This floor carries the works of a small toy car; 20,000 are needed a year. Measured from the middle of its underside (x forward, z up, mm), a cover of 79.8 x 63.8 with 1.5 walls, notched for the axles, and end ledges out to x ±47.9 sits on it at z 3.2, pulled down by captive M2 screws at x ±40, necked to 1.4 behind 3 mm of thread; two gearmotors, 12 x 10 x 24, lie across at x −30, z 11.5, faces at y ±28.4; a battery, 26.5 x 17.5, lies across at x −6.75, between a foam pad on its right and a snap on its left with its back at y 27.3; a circuit board lies at z 7 with holes at (12.8, −15) and (32.5, 8.8), a switch at (27.2, 14.4) and a lamp at (19.5, 14.4), and 0.9 wires run to it from the motors and the snap; axle blocks with sockets for 4.9 studs stand at x 23 and 31, y ±26.3, and carry the front axles at x 27, z 9. Toy bricks of 8 pitch grip it from below, a hand on the cover loads it with 50 N, and fitting an axle pushes a motor inward with about 110 N.

Nearly every neighbour drops in from above, so I make one ABS moulding that opens along z. The floor is 1.2 mm thick over a recess 2.0 deep, which takes a brick's 1.7 mm stud, with tubes 6.5 mm across to grip it.

Each motor lies in ribs cut to its can. The outer rib stands 0.1 mm behind the gearbox's shoulder and takes the 110 N, braced by a cheek on each side. A springy hook with a 0.7 mm barb keeps the motor in when the cover is off; these two hooks are the only undercuts, and each gets a slide.

A frame of 1 mm ribs up to z 7 carries the board and stiffens the floor toward the front screw. The blocks sit on hollow 4.9 mm pegs. Tabs rise to the axles' height and close the cover's notches. At each screw the floor has a 1.7 mm hole under a 2.4 mm bore, so an M2 thread driven through once can't fall out.

The part in CadQuery (millimetres):

```python
"""Base."""

import math
import cadquery as cq

PITCH, PLATE, PLAY = 8, 3.2, 0.1
STUD_D, STUD_H = 4.9, 1.7  # a brick leaves 4.8 for a stud, and so grips it
TUBE_D, TUBE_BORE, RECESS = 6.5, 4.8, 2
WALL, THIN, RIB = 1.5, 1.2, 1
DRAFT, SHUT_DRAFT = 0.5, 4  # degrees: walls and ribs; steel that shuts on steel
RUN, LEAD = 0.2, 0.3  # play between moulded pieces, lead-in chamfer
BODY_L, BODY_W, CORNER_R = 10 * PITCH - 2 * PLAY, 8 * PITCH - 2 * PLAY, 1.5
LEDGES = {1: 4, -1: 6}  # studs on the front and on the rear ledge
SEAM_Z = PLATE
END_X = BODY_L / 2 + PITCH
STUD_CORE_D = 2.4
PRY_W, PRY_H, PRY_DEEP = 8, 1.5, 0.8
LIP_H, FENCE_X, FENCE_Z = 1.5, (-23.5, 18.7), 13.2  # end lips and side fences
FENCE_Y = BODY_W / 2 - WALL - RUN - THIN  # their inner faces
NOTCH_W = 7.6  # a tab of the base fills each axle's notch in the shell
BARE_TUBES = [(x * PITCH, y * PITCH) for x in (2, 3, 4) for y in (1, 2)]  # left out round the switch
SCREW_X = 5 * PITCH
SCREW_D = 2
SCREW_L = 8
KEEPER_D = 1.7
INSERT_L = 3
POST_D = 6
POST_Z = RECESS + SCREW_L - INSERT_L
REAR_X, REAR_Z, FRONT_X, FRONT_Z = -30, 11.5, 27, 9
REAR_HOLE_D, FRONT_HOLE_D = 3.2, 5.6  # in the side walls: a greased bearing for the motor's shaft, room for the front axle
COLLAR_Y = 20.5
MOTOR_W = 12
MOTOR_H = 10
GEARBOX_L = 9
SHAFT_D = 3
MOTOR_Y = 28.4  # the gearbox's face, just inside the shell's shoulder
CAN_REST_Y = 9
CRADLE_Z = 12.5
SEAT_X = 2.5
HOOK_X, HOOK_Y, HOOK_Z = REAR_X + MOTOR_W / 2 + PLAY, 23.7, REAR_Z + MOTOR_H / 2 + RUN  # its inner face, its middle, its catch
HOOK_W, HOOK_BARB, HOOK_HEAD = 4.4, 0.7, 1.5
BLOCK_Y = 26.3
CELL_W = 26.5
CELL_POLE_H = 2.1
CELL_X, CELL_TOP_Y, BAY_PLAY, BAY_Z = -6.75, 22.2, 0.25, 9
BAY_REAR_Y, BAY_LEFT_Y = -24.5, 18.5  # where the ribs beside it end
SNAP_L = 26
SNAP_T = 3
SNAP_BACK_Y = CELL_TOP_Y + CELL_POLE_H + SNAP_T
WIRE_BEND = 3
CHANNEL_W = 1.2
CHANNEL_Z = 7
BEHIND_X, WALL_Y = -21.8, CHANNEL_W / 2 - FENCE_Y  # the motors' wires run behind the battery, and along the right fence
PINCH_SLOT, PINCH_CHEEK = 0.7, 1.2  # slotted posts take any pull on the wires
LANE_PINCH_Y, WALL_PINCH_X, ANCHOR_X, ANCHOR_Y, ANCHOR_Z = -13.5, 8, 13, 22.3, 6
BOARD_W = 37
BOARD_T = 1.6
BOARD_Z = 7
BOARD_TOP = BOARD_Z + BOARD_T
BOARD_POSTS = [(12.8, -15), (32.5, 8.8)]
PIN_D = 2.4
PIN_H = 4.4
PAD_D = 4.6
FRAME_X, SPINE_Y, THRUST_L = (16.3, 36.7), 3.3, 6  # the frame under the board: cross ribs, spines, the pads behind the front axles
MOTOR_JACK = dict(x=14.25, y=-6.5, poles=4, pitch=1.5, pin_off=0.45, tail=2.7)
SWITCH_X = 27.2
SWITCH_Y = 14.4
SWITCH_OPENING = (9.2, 4.7)
LED_X = 19.5
LED_WINDOW = (3.4, 5)
SIDES = (-1, 1)


def level(z):
    return cq.Workplane("XY", origin=(0, 0, z))


def slope(angle):
    return math.tan(math.radians(angle))


def ledge_width(end):
    return LEDGES[end] * PITCH - 2 * PLAY


def jack_pins(jack):
    """(x, y) of a socket's pins, from pin 1 at the rear."""
    return [(jack["x"] + (k - (jack["poles"] - 1) / 2) * jack["pitch"], jack["y"] + jack["pin_off"])
            for k in range(jack["poles"])]


def tube_places():
    main = [(x * PITCH, y * PITCH) for x in range(-4, 5) for y in range(-3, 4) if (x * PITCH, y * PITCH) not in BARE_TUBES]
    return main + [(end * SCREW_X, y * PITCH) for end, n in LEDGES.items() for y in range(1 - n // 2, n // 2)]


def plan(inset, radius):
    """The body's outline with both ledges."""
    outline = cq.Sketch().rect(BODY_L - 2 * inset, BODY_W - 2 * inset).vertices().fillet(radius).reset()
    for end in LEDGES:
        outline = (
            outline.push([(end * (END_X - inset - PITCH), 0)])
            .rect(2 * PITCH, ledge_width(end) - 2 * inset)
            .reset()
        )
    return outline.clean()


def notch(x, z, hole_d, play=0.0):
    """Side view of an axle's notch: the shell's opening, or with play the base's tab that fills it."""
    top, foot = NOTCH_W / 2 - play, NOTCH_W / 2 - play + (z - SEAM_Z) * slope(SHUT_DRAFT)
    return (
        cq.Sketch()
        .polygon([(x - foot, SEAM_Z), (x + foot, SEAM_Z), (x + top, z - play), (x - top, z - play), (x - foot, SEAM_Z)])
        .push([(x, z)])
        .circle(hole_d / 2, mode="s" if play else "a")
        .reset()
        .clean()
    )


AXLE_NOTCHES = [(REAR_X, REAR_Z, REAR_HOLE_D), (FRONT_X, FRONT_Z, FRONT_HOLE_D)]


def can_section(grow=0.0):
    """The motor's can: round, with two flats."""
    return cq.Sketch().circle(MOTOR_W / 2 + grow).rect(2 * MOTOR_W, MOTOR_H, mode="i")


def motor_hooks():
    """A springy hook in front of each gearbox keeps the motor in its cradle while the shell is off"""
    top = HOOK_Z + HOOK_HEAD
    profile = (
        cq.Workplane("XZ")
        .polyline([(HOOK_X, SEAM_Z), (HOOK_X + WALL, SEAM_Z), (HOOK_X + WALL, top), (HOOK_X, top),
                   (HOOK_X - HOOK_BARB, HOOK_Z + LEAD), (HOOK_X - HOOK_BARB, HOOK_Z), (HOOK_X, HOOK_Z)])
        .close()
        .extrude(BODY_W, both=True)
    )
    return (
        level(SEAM_Z)
        .pushPoints([(HOOK_X, side * HOOK_Y) for side in SIDES])
        .rect(2 * WALL, HOOK_W)
        .extrude(top - SEAM_Z, taper=DRAFT)
        .intersect(profile)
    )


def fences():
    """Both fences, with a lead-in for the shell; three fins on the left one stop the battery's snap"""
    outline = (
        cq.Sketch()
        .push([(sum(FENCE_X) / 2, side * (FENCE_Y + THIN / 2)) for side in SIDES])
        .rect(FENCE_X[1] - FENCE_X[0], THIN)
        .reset()
        .push([(CELL_X + k * SNAP_L / 4, (SNAP_BACK_Y + FENCE_Y) / 2) for k in (-1, 0, 1)])
        .rect(THIN, FENCE_Y - SNAP_BACK_Y)
        .reset()
        .clean()
    )
    walls = level(SEAM_Z).placeSketch(outline).extrude(FENCE_Z - SEAM_Z, taper=DRAFT)
    # the fins' tips, the fences' outer edges
    walls = (
        walls.faces(">Z").edges("|X")
        .filter(lambda e: abs(e.Center().y) < SNAP_BACK_Y + THIN / 2)
        .chamfer(3 * LEAD)
    )
    return (
        walls.faces(">Z").edges("|X")
        .filter(lambda e: abs(e.Center().y) > FENCE_Y + THIN / 2)
        .chamfer(LEAD + PLAY)
    )


def slotted_post(top):
    """Pinches the wires that are pressed into it, along x"""
    cheek_y = (PINCH_SLOT + PINCH_CHEEK) / 2
    return (
        level(SEAM_Z)
        .pushPoints([(0, side * cheek_y) for side in SIDES])
        .rect(THIN, PINCH_CHEEK)
        .extrude(top - SEAM_Z, taper=DRAFT)
        .faces(">Z").edges("|X")
        .filter(lambda e: abs(e.Center().y) < cheek_y)
        .chamfer(LEAD)
    )


shoulder_y, stop_y, cheek_x = MOTOR_Y - GEARBOX_L - PLAY, MOTOR_Y + PLAY, MOTOR_W / 2 + PLAY + THIN / 2
lip_x, lip_y = END_X - WALL - RUN - RIB / 2, BODY_W / 2 - WALL - RUN - RIB / 2
bay_x, channel_y = CELL_W / 2 + BAY_PLAY + RIB / 2, CHANNEL_W - FENCE_Y + RIB / 2

# Floor, with a brick's rim underneath
foot_inset = SEAM_Z * slope(DRAFT)
base = (
    cq.Workplane("XY")
    .placeSketch(
        plan(foot_inset, CORNER_R - foot_inset),
        plan(0, CORNER_R).moved(cq.Location(cq.Vector(0, 0, SEAM_Z))),
    )
    .loft(ruled=True)
)
base = base.cut(cq.Workplane("XY").placeSketch(plan(WALL, 0.3)).extrude(RECESS))

# Pry slots under the seam
base = base.cut(
    level(SEAM_Z).pushPoints([(side * END_X, 0) for side in SIDES]).rect(2 * PRY_DEEP, PRY_W).extrude(-PRY_H)
)

# Openings for the switch and the lamp
for x, opening in ((SWITCH_X, SWITCH_OPENING), (LED_X, LED_WINDOW)):
    base = base.cut(
        level(RECESS).center(x, SWITCH_Y).rect(*opening).extrude(SEAM_Z - RECESS).edges("|Z").fillet(0.3)
    )

# Lips and fences locate the shell; the fences also keep the wires out of the seam
for end in LEDGES:
    base = base.union(
        level(SEAM_Z)
        .center(end * lip_x, 0)
        .rect(RIB, ledge_width(end) - 2 * WALL - 2)
        .extrude(LIP_H, taper=SHUT_DRAFT)
    )
base = base.union(fences())

# Tabs that close the axles' notches; the rear ones set the shell's half of each bearing over the base's
for (x, z, hole_d), play in zip(AXLE_NOTCHES, (PLAY, RUN)):
    tabs = (
        level(SEAM_Z)
        .pushPoints([(x, side * (BODY_W - WALL) / 2) for side in SIDES])
        .rect(2 * NOTCH_W, WALL)
        .extrude(z - SEAM_Z, taper=DRAFT)
        .intersect(cq.Workplane("XZ").placeSketch(notch(x, z, hole_d, play)).extrude(BODY_W, both=True))
    )
    base = base.union(tabs)

# Motor cradles; the outer bulkhead bears on the gearbox when a wheel is pushed on
cans = (
    cq.Workplane("XZ", origin=(REAR_X, 0, REAR_Z))
    .placeSketch(can_section(PLAY))
    .extrude(MOTOR_Y, both=True)
)
cradles = (
    level(SEAM_Z)
    .pushPoints([(REAR_X, side * y) for side in SIDES for y in (CAN_REST_Y, shoulder_y - THIN / 2)])
    .rect(2 * cheek_x + THIN, THIN)
    .extrude(REAR_Z - 1 - SEAM_Z, taper=DRAFT)
    .cut(cans)
)
base = base.union(cradles)

# The rear cheek runs right across, and carries the overhung wheels' moment; the front cheeks brace the outer bulkheads, and end before the hooks
base = base.union(
    level(SEAM_Z)
    .center(REAR_X - cheek_x, 0)
    .rect(THIN, 2 * MOTOR_Y)
    .extrude(CRADLE_Z - SEAM_Z, taper=DRAFT)
)
base = base.union(
    level(SEAM_Z)
    .pushPoints([(REAR_X + cheek_x, side * (CAN_REST_Y + shoulder_y + THIN) / 2) for side in SIDES])
    .rect(THIN, shoulder_y + THIN - CAN_REST_Y)
    .extrude(CRADLE_Z - SEAM_Z, taper=DRAFT)
)
base = base.union(motor_hooks())
base = base.union(
    level(SEAM_Z)
    .pushPoints([(REAR_X + way * SEAT_X, side * (MOTOR_Y - GEARBOX_L / 2)) for side in SIDES for way in SIDES])
    .rect(RIB, GEARBOX_L + RIB)
    .extrude(REAR_Z - MOTOR_H / 2 - SEAM_Z, taper=DRAFT)
)

# Stops before the gearbox take the pull when an axle is levered off
stop_l = BODY_W / 2 - RIB - stop_y
base = base.union(
    level(SEAM_Z)
    .pushPoints([(REAR_X + way * SEAT_X, side * (stop_y + stop_l / 2)) for side in SIDES for way in SIDES])
    .rect(RIB, stop_l)
    .extrude(REAR_Z - SHAFT_D / 2 - SEAM_Z, taper=DRAFT)
)

# Battery bay; its rear rib also walls off the motors' wires
for x, start in ((CELL_X - bay_x, BAY_REAR_Y), (CELL_X + bay_x, channel_y)):
    base = base.union(
        level(SEAM_Z)
        .center(x, (start + BAY_LEFT_Y) / 2)
        .rect(RIB, BAY_LEFT_Y - start)
        .extrude(BAY_Z - SEAM_Z, taper=DRAFT)
    )

# A channel leads them past the battery's foot, with the foam pad for its lid
channel_start, channel_end = BEHIND_X + WIRE_BEND, WALL_PINCH_X + RIB
base = base.union(
    level(SEAM_Z)
    .center((channel_start + channel_end) / 2, channel_y)
    .rect(channel_end - channel_start, RIB)
    .extrude(CHANNEL_Z - SEAM_Z, taper=DRAFT)
)

# Slotted posts: two for the motors' wires, one for the snap's leads
wire_post = slotted_post(CHANNEL_Z + RIB)
base = base.union(wire_post.rotate((0, 0, 0), (0, 0, 1), 90).translate((BEHIND_X, LANE_PINCH_Y, 0)))
base = base.union(wire_post.translate((WALL_PINCH_X, WALL_Y, 0)))
base = base.union(slotted_post(ANCHOR_Z).translate((ANCHOR_X, ANCHOR_Y, 0)))

# A frame carries the board, and leads the wheels' load to the screws
rail_y = (BOARD_W - RIB) / 2
frame = cq.Sketch()
for y in (rail_y, SPINE_Y):
    frame = (
        frame.push([((CELL_X + bay_x + FRAME_X[1]) / 2, side * y) for side in SIDES])
        .rect(FRAME_X[1] - CELL_X - bay_x, RIB)
        .reset()
    )
# Pads stop the front axles inward when a wheel is pushed on
frame = (
    frame.push([(FRONT_X, side * (rail_y + COLLAR_Y - RUN) / 2) for side in SIDES])
    .rect(THRUST_L, COLLAR_Y - RUN - rail_y)
    .reset()
)
for (x, y), rib_x in zip(BOARD_POSTS, FRAME_X):
    frame = (
        frame.push([(x, y)])
        .circle(PIN_D / 2 + RUN)
        .reset()
        .push([((x + rib_x - PAD_D / 2) / 2, y)])
        .rect(rib_x - x + PAD_D / 2, RIB)
        .reset()
    )
base = base.union(level(SEAM_Z).placeSketch(frame.clean()).extrude(BOARD_Z - SEAM_Z, taper=DRAFT))
for x, y in zip(FRAME_X, (rail_y, lip_y)):
    base = base.union(
        level(SEAM_Z).center(x, 0).rect(RIB, 2 * y).extrude(BOARD_Z - SEAM_Z, taper=DRAFT)
    )
base = base.cut(
    level(BOARD_TOP - MOTOR_JACK["tail"] - LEAD - RUN)
    .center(*jack_pins(MOTOR_JACK)[-1])
    .rect(2 * WALL, 2 * THIN)
    .extrude(BOARD_Z)
)

# Bosses meet the shell's posts. A screw's thread is driven once through the floor's narrow hole, and from then on stays in its boss
screws = [(side * SCREW_X, 0) for side in SIDES]
bosses = (
    cq.Sketch()
    .push(screws)
    .circle(POST_D / 2)
    .reset()
    .push([(side * (SCREW_X + lip_x) / 2, 0) for side in SIDES])
    .rect(lip_x - SCREW_X, THIN)
    .reset()
    .clean()
)
base = base.union(level(SEAM_Z).placeSketch(bosses).extrude(POST_Z - SEAM_Z, taper=DRAFT))
base = base.cut(level(0).pushPoints(screws).circle(KEEPER_D / 2).extrude(SEAM_Z))
base = base.cut(level(SEAM_Z).pushPoints(screws).circle(SCREW_D / 2 + RUN).extrude(POST_Z - SEAM_Z))

# Pins for the board and its housing
base = base.union(
    level(BOARD_Z)
    .pushPoints(BOARD_POSTS)
    .circle(PIN_D / 2)
    .extrude(PIN_H)
    .faces(">Z").edges()
    .chamfer(LEAD)
)

# Pegs for the hub blocks: hollow studs
pegs = [(FRONT_X + way * PITCH / 2, side * BLOCK_Y) for way in SIDES for side in SIDES]
base = base.union(
    level(SEAM_Z)
    .pushPoints(pegs)
    .circle(STUD_D / 2)
    .extrude(STUD_H)
    .faces(">Z").edges()
    .chamfer(LEAD)
)
base = base.cut(level(SEAM_Z).pushPoints(pegs).circle(STUD_CORE_D / 2).extrude(STUD_H))

# Tubes, which grip the studs of a plate from below
base = base.union(
    level(0).pushPoints(tube_places()).circle(TUBE_D / 2).circle(TUBE_BORE / 2).extrude(RECESS)
)

result = base
```
